A toy car's camera stands on this upright brick, which children also use for building at 8 mm pitch. From its centre, a beam lies 19.9 below, and two pins come up out of it at 16 to each side. They are 4.85 thick, with ribs up to 5.1, a 5.7 collar reaching 0.75 in and sprung barbs that catch 7 in. The camera's housing lies flat on the back and is held by two M4 bolts, 8 to each side and 16 up. Its cover overhangs the front from 20 up, so nothing may rise above that. A nudge of 2 N may come 42 above the centre. One goes into each of 10,000 cars a year.

Pins come from below and bolts from behind, so holes are needed in two directions. An open rectangle of 5 x 7 pitches, 55.8 x 39.8 x 7.8, gives both: eight holes through its face and twelve through its bars, all 4.9. The spare ones are for the children.

It is moulded in ABS. Four slides form the cross holes. Their inner counterbores are open toward the back, so the core forms them and no slide is needed inside the window.

Pockets 2.8 deep from both faces leave a 2.2 web, with rings and barrels round the holes. The counterbores are 6 across, which leaves at least 0.8 of wall in a 7.8 bar.

The outer edge has no draft over a band 5.8 wide, so the frame stands upright on the beam; beyond it the faces slope by 5 degrees. The price is a foot that tips 2.9 from the pins' axis. The nudge, 62 above the foot, then pulls each pin with 21 N.

The model, in CadQuery:

```python
"""Frame. 5 x 7 pitches, lying about its middle plane with its front to +z."""

from math import radians, tan
import cadquery as cq

ENDS = (-1, 1)
DRAFT = 1
FINE_DRAFT = 0.6  # bricks and bores
PITCH, BRICK_W, BRICK_H = 8, 7.8, 7.8
BRICK_HOLE, BRICK_BORE_H = 4.9, 0.8
BRICK_BORE = 6
BRICK_WALL, BRICK_POCKET, BRICK_RING_D, BRICK_BARREL_D, BRICK_LAND = 1.1, 2.8, 8, 6.9, 1.9
FRAME_X, FRAME_Y = 3 * PITCH, 2 * PITCH  # its corner holes
BRICK_SEAT, MOUTH_DRAFT = 5.8, 5  # the band about a brick's parting has no draft, so that holes grip and the frame stands flat; the short faces beyond it have more


def row(count, pitch):
    """Places at even steps about zero."""
    return [(i - (count - 1) / 2) * pitch for i in range(count)]


def brick_hole(length, d=BRICK_HOLE):
    """The room of a parallel hole along z through length, eased and counterbored at both ends."""
    floor, bore = length / 2 - BRICK_BORE_H, BRICK_BORE / 2
    half = [
        (d / 2, BRICK_SEAT / 2),
        (d / 2 + (floor - BRICK_SEAT / 2) * tan(radians(MOUTH_DRAFT)), floor),
        (bore - BRICK_BORE_H * tan(radians(MOUTH_DRAFT)), floor),
        (bore, length / 2),
        (0, length / 2),
    ]
    points = [(r, -z) for r, z in reversed(half)] + half
    return cq.Workplane("XZ").polyline(points).close().revolve(360, (0, 0, 0), (0, 1, 0))


FRAME_FACE_HOLES = [(x, end * FRAME_Y) for x in row(4, 2 * PITCH) for end in ENDS]
FRAME_CROSS_HOLES = [  # each looks outward from the middle of its bar
    *[cq.Plane(origin=(x, end * FRAME_Y, 0), xDir=(0, 0, -1), normal=(0, end, 0)) for x in row(3, 2 * PITCH) for end in ENDS],
    *[cq.Plane(origin=(end * FRAME_X, y, 0), xDir=(0, 0, -1), normal=(end, 0, 0)) for y in row(3, PITCH) for end in ENDS],
]


def cross_hole():
    """The room of a parallel hole through a bar of the frame, with its outer counterbore."""
    floor, bore = BRICK_W / 2 - BRICK_BORE_H, BRICK_BORE / 2
    points = [
        (0, -BRICK_W / 2),
        (BRICK_HOLE / 2, -BRICK_W / 2),
        (BRICK_HOLE / 2, floor),
        (bore - BRICK_BORE_H * tan(radians(MOUTH_DRAFT)), floor),
        (bore, BRICK_W / 2),
        (0, BRICK_W / 2),
    ]
    return cq.Workplane("XZ").polyline(points).close().revolve(360, (0, 0, 0), (0, 1, 0))


def cross_hole_recess():
    """The room of a cross hole's inner counterbore, which is open and drafted toward the frame's back."""
    bore = BRICK_BORE / 2
    throat = bore - BRICK_H * tan(radians(DRAFT))
    depth = BRICK_BORE_H + 0.3
    return (
        cq.Workplane("XY")
        .transformed(rotate=(0, -FINE_DRAFT, 0), offset=(0, 0, BRICK_BORE_H - BRICK_W / 2))
        .circle(bore)
        .extrude(-depth)
        .polyline([(0, -throat), (BRICK_H, -bore), (BRICK_H, bore), (0, throat)])
        .close()
        .extrude(-depth)
    )


long, high = 2 * FRAME_X, 2 * FRAME_Y

pockets = (
    cq.Workplane("XY", origin=(0, 0, -BRICK_H / 2))
    .rect(long + BRICK_W - 2 * BRICK_WALL, high + BRICK_W - 2 * BRICK_WALL)
    .extrude(BRICK_POCKET, taper=DRAFT)
    .mirror("XY", union=True)
)
spread = BRICK_H * tan(radians(DRAFT))  # the inner wall is thickest at the middle plane
inner_wall = (
    cq.Workplane("XY")
    .rect(long - BRICK_W + 2 * BRICK_WALL + spread, high - BRICK_W + 2 * BRICK_WALL + spread)
    .extrude(BRICK_H, both=True, taper=DRAFT)
)
rings = (
    cq.Workplane("XY")
    .pushPoints(FRAME_FACE_HOLES)
    .circle(BRICK_RING_D / 2)
    .extrude(BRICK_H, both=True, taper=DRAFT)
)
long_bar_lands = (
    cq.Workplane("XY")
    .pushPoints([hole.origin for hole in FRAME_CROSS_HOLES if abs(hole.zDir.y) > 0.5])
    .rect(BRICK_LAND, BRICK_W - 0.4)
    .extrude(BRICK_H, both=True, taper=DRAFT)
)
short_bar_lands = (
    cq.Workplane("XY")
    .pushPoints([hole.origin for hole in FRAME_CROSS_HOLES if abs(hole.zDir.x) > 0.5])
    .rect(BRICK_W - 0.4, BRICK_LAND)
    .extrude(BRICK_H, both=True, taper=DRAFT)
)
pockets = pockets.cut(inner_wall).cut(rings).cut(long_bar_lands).cut(short_bar_lands)

barrel = cq.Workplane("XY").cylinder(BRICK_W, BRICK_BARREL_D / 2)
step = (  # the wall steps round each inner counterbore
    cq.Workplane("XY")
    .box(BRICK_H, PITCH, BRICK_BORE_H + BRICK_WALL, centered=(False, True, False))
    .translate((0, 0, -BRICK_W / 2))
)
for hole in FRAME_CROSS_HOLES:
    pockets = pockets.cut(barrel.val().moved(hole.location)).cut(step.val().moved(hole.location))

outline = cq.Sketch().rect(long + BRICK_W, high + BRICK_W).vertices().fillet(BRICK_W / 2)
mouth = (
    cq.Workplane("XY", origin=(0, 0, BRICK_SEAT / 2))
    .placeSketch(outline)
    .extrude(BRICK_H / 2, taper=MOUTH_DRAFT)
)
frame = (
    cq.Workplane("XY")
    .placeSketch(outline)
    .extrude(BRICK_SEAT / 2, both=True)
    .union(mouth)
    .union(mouth.mirror("XY"))
    .intersect(cq.Workplane("XY").box(2 * long, 2 * high, BRICK_H))
)

# the opening is narrowest at the middle plane
spread = BRICK_H * tan(radians(FINE_DRAFT))
opening = (
    cq.Workplane("XY", origin=(0, 0, -BRICK_H / 2))
    .rect(long - BRICK_W + spread, high - BRICK_W + spread)
    .extrude(BRICK_H, taper=FINE_DRAFT)
)
frame = frame.cut(opening).cut(opening.mirror("XY")).cut(pockets)

face_hole = brick_hole(BRICK_H)
for x, y in FRAME_FACE_HOLES:
    frame = frame.cut(face_hole.translate((x, y, 0)))

bar_hole, recess = cross_hole(), cross_hole_recess()
for hole in FRAME_CROSS_HOLES:
    frame = frame.cut(bar_hole.val().moved(hole.location)).cut(recess.val().moved(hole.location))

result = frame
```
